- The soft hold for the palm on one handle of pruning shears, used for hundreds of cuts an hour.
- Datum: the shears' pivot; +y toward the blade tips.
- It covers an aluminium core that is 12 to 14 mm wide over most of its length. The core's depth falls from about 13 mm near the top to under 10 mm at the end, at about (60, −142).
- At the top it meets a hard collar, 1.5 mm thick, along the line from (39.8, −14.3) to (27, −45). The joint must be flush and must not peel.
- The core's end has a 2.5 mm hole along y, by which the core can be held steady; it must stay open.
- A squeeze of up to 300 N, with wet gloves, sap, frost and sun.
- The finished tool may reach at most 160 mm from the pivot.
- 50,000 pieces are needed a year.

Wet gloves and a 300 N squeeze call for a soft surface that can't slide on the core. A pulled-on tube could creep, so the skin is TPE, moulded over the primed handle and against the hard collar, to which it welds.

The wall is about 1.5 mm everywhere. That softens the metal's shape yet keeps the grip slim, at 15 to 17 mm over most of its length.

The section is a full oval that leans in slightly from the parting plane, so it has no sharp edge for the palm and draws from the mould. A 5 mm dome closes the end, about 156 mm from the pivot.

The core is long and held only at its top, so the melt could push it aside and leave one wall thin. A pin in the core's end steadies it, and leaves a 2.5 mm hole through the dome.

CAD program (CadQuery, mm):

```python
"""Hook skin."""

from math import cos, radians, sin
import cadquery as cq


def polar(radius, angle):
    return radius * cos(radians(angle)), radius * sin(radians(angle))


HOOK_RUNGS = [(30.3, -7.6, 22, -18, 8.3, 8.3, 6), (35.3, -11.3, 24, -21.5, 8.3, 8.3, 6), (40.2, -14.3, 25.1, -25, 8.3, 8.3, 6),
              (43.7, -18.7, 25.5, -28.5, 8.3, 8.3, 6), (42.5, -25.5, 25.5, -32.5, 8.3, 8.3, 6), (40.9, -33, 25.6, -37.5, 8.3, 8.3, 6),
              (41.2, -41, 26.6, -44, 8.2, 8.2, 4.5), (43.4, -48, 28.6, -52, 8.1, 8.1, 3.4), (48.3, -58, 32.8, -62, 7.9, 7.9, 2.8),
              (53.6, -70, 37.8, -74, 7.7, 7.7, 2.8), (58, -82, 41.9, -86, 7.5, 7.5, 2.8), (61.5, -94, 45.3, -98, 7.3, 7.3, 2.8),
              (64.3, -107, 47.8, -110, 7, 7, 2.8), (66.1, -119, 49.4, -121, 6.8, 6.8, 2.8), (67.3, -128, 50.4, -129, 6.6, 6.6, 2.8),
              (68, -134, 51.2, -134.5, 6.4, 6.4, 2.8), (68.3, -138.2, 52.2, -138.4, 6.3, 6.3, 2.8)]
GRIP_END = 5  # length of the domed ends
COAT = 1.5  # a short hard sleeve guards the edge of a soft skin; both are moulded on instead of dipped
HOOK_END = (60.3, -143.3)
STEADY_D, STEADY_L = 2.5, 5.5  # hole in each grip's end, where a pin steadies the handle in the skin's mould
HOOK_COLLAR = [((34.3, -11), (25.5, -32.5)), ((39.8, -14.3), (27, -45))]


def crown(middle, half, height, fullness):
    """Half a grip section: a superellipse that leans in from the parting."""
    points = []
    for angle in range(0, 181, 15):
        u, v = polar(1, angle)
        r = (abs(u) ** fullness + abs(v) ** fullness) ** (-1 / fullness)
        lean = 1 - 0.06 * r * v * abs(height) / half.Length
        points.append(middle + half * (r * u * lean) + cq.Vector(0, 0, height * r * v))
    return cq.Edge.makeSpline(points, parameters=list(range(len(points))))


def refined(rungs):
    """Puts a rung between each two, on a smooth curve."""
    padded = [[2 * p - q for p, q in zip(*rungs[:2])], *rungs, [2 * q - p for p, q in zip(*rungs[-2:])]]
    between = [[(9 * (q + r) - p - s) / 16 for p, q, r, s in zip(*padded[k:k + 4])] for k in range(len(rungs) - 1)]
    return [rung for pair in zip(rungs, between) for rung in pair] + rungs[-1:]


def grip(rungs, depth=0):
    """The grip's body, or what lies depth under its surface."""
    rungs, rows = refined(rungs), []
    for k, (*ends, front, back, fullness) in enumerate(rungs):
        before, after = rungs[max(k - 1, 0)], rungs[min(k + 1, len(rungs) - 1)]
        a, b = cq.Vector(*ends[:2]), cq.Vector(*ends[2:])
        normals = [(cq.Vector(*after[i:i + 2]) - cq.Vector(*before[i:i + 2])).normalized().cross(cq.Vector(0, 0, 1))
                   for i in (0, 2)]
        inward = depth if normals[0].dot(b - a) > 0 else -depth
        a, b = a + normals[0] * inward, b - normals[1] * inward
        rows.append(((a + b) * 0.5, (b - a) * 0.5, front - depth, back - depth, fullness))
    middle, half, front, back, fullness = rows[-1]
    onward = (middle - rows[-2][0]).normalized() * (GRIP_END - depth)
    for size, reach in (polar(1, angle) for angle in (15, 30, 45, 60, 73, 84)):
        rows.append((middle + onward * reach, half * size, front * size, back * size, fullness))
    sections = [cq.Wire.assembleEdges([crown(m, h, f, n), crown(m, h, -b, n)]) for m, h, f, b, n in rows]
    return cq.Workplane(obj=cq.Solid.makeLoft(sections))


def steady_hole(end):
    return cq.Workplane("XZ", origin=(*end, 0)).circle(STEADY_D / 2).extrude(STEADY_L, both=True)


def beyond(line, depth=170):
    """The drafted room to the left of a line across a grip."""
    a, b = cq.Vector(*line[0]), cq.Vector(*line[1])
    return (
        cq.Workplane(cq.Plane(origin=a, xDir=b - a, normal=(0, 0, 1)))
        .rect(2 * depth, depth, centered=(True, False))
        .extrude(12, taper=2)
        .mirror("XY", union=True)
    )


def before_skin(collar):
    return beyond(collar[1][::-1])


result = (
    grip(HOOK_RUNGS)
    .cut(before_skin(HOOK_COLLAR))
    .cut(grip(HOOK_RUNGS, COAT))
    .cut(steady_hole(HOOK_END))
)
```
